A 4 kW vacuum pump is cooled by air drawn along its cylinder and thrown out sideways. This part moves the air, riding on the pump's coupling.

Datum: the front face of the coupling flange, distances toward the pump.
- Flange 110 mm across, with a 50 mm boss running forward from it, and three M6 threads evenly spaced on a 40 mm radius.
- A wall with a 156 mm round inlet, on the same axis, stands 41 mm forward.
- The nearest side wall is 129 mm from the axis.
- Speed 1,440 rpm, continuous.
- Flow wanted: about 0.09 m³/s, entering through the round inlet and leaving radially.
- Warm workshop air with some dust.
- Yearly need: 2,000.

Air must enter along the axis and leave radially, so this is a centrifugal wheel: a flat disc with blades on its front. At this volume it is pressure die-cast in A380, drawn straight off the die, then bored, drilled and balanced.

The disc is 248 mm across, leaving nearly 5 mm to the side wall. Disc and blades together are 38 mm deep, 3 mm short of the inlet wall, so little air slips back over the blades. The rim runs at π × 0.248 × 24 = 18.7 m/s.

Ten straight radial blades, 54 mm long and 34 mm high, start at 69 mm radius, just inside the inlet's edge. They are 3.5 mm thick at the root and taper to about 2.3 mm for draft. At 0.09 m³/s the air leaves them at about 3.4 m/s radially.

A 50.1 mm bore centres the disc on the boss, and three M6 screws drive it.

The part in build123d (millimetres):

```python
"""Fan."""

from math import cos, radians, sin, tan
from build123d import *

CLEAR = {5: 5.5, 6: 6.6, 8: 9}
DRAFT = 1
DIE_WALL = 3.5
BOSS_D = 50
PIN_R = 40
FAN_D, FAN_T, BLADES, BLADE_L, BLADE_H = 248, 4, 10, 54, 34


def slope(length, angle=DRAFT):
    return length * tan(radians(angle))


def ring(radius, count, start=0):
    return [(radius * cos(radians(start + i * 360 / count)), radius * sin(radians(start + i * 360 / count))) for i in range(count)]


def facing(way, x=0, y=0, z=0):
    """A frame whose z looks to the front, back, left, right, up or down."""
    x_dir, z_dir = {"front": ((1, 0, 0), (0, -1, 0)), "back": ((1, 0, 0), (0, 1, 0)), "left": ((0, -1, 0), (-1, 0, 0)),
                    "right": ((0, 1, 0), (1, 0, 0)), "up": ((1, 0, 0), (0, 0, 1)), "down": ((1, 0, 0), (0, 0, -1))}[way]
    return Plane((x, y, z), x_dir, z_dir).location


def on(frame, points, z=0):
    return [frame * Pos(x, y, z) for x, y in points]


def drafted(outline, z0, z1, draft=DRAFT):
    """The outline at z0, narrowing toward z1."""
    with BuildPart() as block:
        extrude(outline, amount=abs(z1 - z0), taper=draft)
        if z1 < z0:
            mirror(about=Plane.XY, mode=Mode.REPLACE)
    return Pos(0, 0, z0) * block.part


def pad(size, radius, z0, z1, at=(0, 0), draft=DRAFT):
    with BuildSketch() as outline, Locations(at):
        RectangleRounded(*size, radius) if radius else Rectangle(*size)
    return drafted(outline.sketch, z0, z1, draft)


def turned(*points):
    with BuildPart() as solid:
        with BuildSketch(Plane.XZ):
            Polygon(*points, align=None)
        revolve(axis=Axis.Z)
    return solid.part


def tube(inside, outside, z0, z1):
    return turned((inside / 2, z0), (outside / 2, z0), (outside / 2, z1), (inside / 2, z1))


def boss(d, z0, z1, draft=DRAFT):
    """A round boss that is d across at its tip, z1."""
    return turned((0, z0), (d / 2 + slope(abs(z1 - z0), draft), z0), (d / 2, z1), (0, z1))


def put(solid, places, mode=Mode.ADD):
    add([place * solid for place in places], mode=mode)


def cut(*solids):
    add(solids, mode=Mode.SUBTRACT)


def bore(places, d, depth):
    put(tube(0, d, -depth, 0), places, Mode.SUBTRACT)


FAN_SCREWS = ring(PIN_R, 3, 30)


def fan_casting():
    with BuildPart() as fan:
        add(boss(FAN_D, 0, FAN_T, 2))
        put(pad((BLADE_L, DIE_WALL), 1.2, FAN_T, FAN_T + BLADE_H, ((FAN_D - BLADE_L) / 2 - 1, 0)), PolarLocations(0, BLADES))
        cut(boss(BOSS_D - 0.85, 0, FAN_T, 2))
    return fan.part


with BuildPart() as fan:
    add(fan_casting())
    cut(tube(0, BOSS_D + 0.1, 0, FAN_T))
    bore(on(facing("down"), FAN_SCREWS), CLEAR[6], FAN_T)

result = fan.part
```
